- Keeps the inner rings of two ball bearings apart inside a free-running cart wheel.
- Axle: 39.98 mm, fixed; a bolt at its end clamps the rings and this part together.
- Bearings: 40 × 80 × 18 mm, flush with the faces of a 120 mm wide wheel; the inner rings are 56 mm outside.
- The wheel's shoulders for the outer rings are 84 mm apart, with a 70 mm bore between them that turns round this part.
- Stands still while the wheel turns at 25.5 rpm.
- Sealed bearings, indoor air.
- 200 a year.

When the end bolt is tightened, its force has to pass through the inner rings without loading the balls sideways. So the spacer is as long as the distance between the wheel's shoulders: 120 − 2 × 18 = 84 mm. Much shorter, and the clamping would squeeze the bearings against those shoulders.

It is a plain sleeve turned from S235 tube, with both ends faced square. The bore is 40.2 mm, an easy slide on the axle. At 50 mm outside, it bears on the inner rings only, clear of the seals, and leaves 10 mm all round to the turning wheel.

The wall is 4.9 mm. The ends have 0.5 mm chamfers, so no burr holds a ring off its seat. Zinc plating keeps it from rusting onto the axle.

CAD program (CadQuery, mm):

```python
"""Inner spacer."""

import cadquery as cq

WHEEL_W = 120
AXLE_D = 40
BALL_W = 18
SPACER_D = 50


def turned(outline):
    """A solid of revolution about z, from its outline as (radius, z)."""
    return cq.Workplane("XZ").polyline(outline).close().revolve(360, (0, 0), (0, 1))


def sleeve(bore, d, length, c=0.5):
    a, b = bore / 2, d / 2
    return turned([(a + c, 0), (b - c, 0), (b, c), (b, length - c), (b - c, length), (a + c, length), (a, length - c), (a, c)])


INNER_SPACER = (AXLE_D + 0.2, SPACER_D, WHEEL_W - 2 * BALL_W)

result = sleeve(*INNER_SPACER)
```
